A small sheet-steel tower on a barn robot holds only a cable and is open at the top; it needs a removable lid that sheds rain and hose water. Seen from above, the tower is 220 mm front to back and 95 mm wide. Six M4 threads lie in a frame flush with its top edge, 10, 110 and 210 mm behind its front face and 10 and 85 mm from its right face. A lidar 26 mm deep hangs on the left face, its top 6 mm below the tower's, and should be sheltered too. An aerial stands 6.5 mm to the right of the right face. The tower drains at its foot. We make 200 a year.

The tower drains and holds nothing delicate, so the lid has to shed water, not seal. A flat plate does that, with no folds and no welded corners.

I cut it by laser from 3 mm S235 and powder coat it. It measures 231 by 122 mm and overhangs each side by what that side allows. On the left it stands out 25 mm, which roofs nearly the whole depth of the lidar. On the right it stands out only 2 mm, because the aerial is 6.5 mm away. At the front and rear, 6 and 5 mm let drips fall clear of the walls.

Six 4.5 mm holes match the frame's threads, with play for a welded tower. A 3.4 mm hole sits near the front edge, over the frame. The corners have a 3 mm radius, as the plate is at hand height.

The model, in FreeCAD:

```python
"""Tower cap. x is forward and y to the left; the tower's front face is at x = -5, its right face at y = 165 and its top edge at z = 0."""

import FreeCAD as App
import Part
from FreeCAD import Vector

SHEET = 3
CAP_X, CAP_Y = (-230, 1), (163, 285)
CAP_SCREWS = [(x, y) for x in (-15, -115, -215) for y in (175, 250)]
CAP_HOLE = (-12, 212)
Z = Vector(0, 0, 1)
CLEAR = {3: 3.4, 4: 4.5, 5: 5.5, 6: 6.6, 8: 9, 10: 11}


def rods(points, axis, d, length):
    return [Part.makeCylinder(d / 2, length, Vector(*p), axis) for p in points]


def rounded(us, vs, radius, height):
    """A plate with rounded upright edges."""
    box = Part.makeBox(us[1] - us[0], vs[1] - vs[0], height, Vector(us[0], vs[0], 0))
    upright = [e for e in box.Edges if e.BoundBox.ZLength > height / 2]
    return box.makeFillet(radius, upright)


cap = rounded(CAP_X, CAP_Y, 3, SHEET)
cap = cap.cut(rods([(x, y, 0) for x, y in CAP_SCREWS], Z, CLEAR[4], SHEET))
cap = cap.cut(rods([(*CAP_HOLE, 0)], Z, 3.4, SHEET))

result = cap
Part.show(result)
```
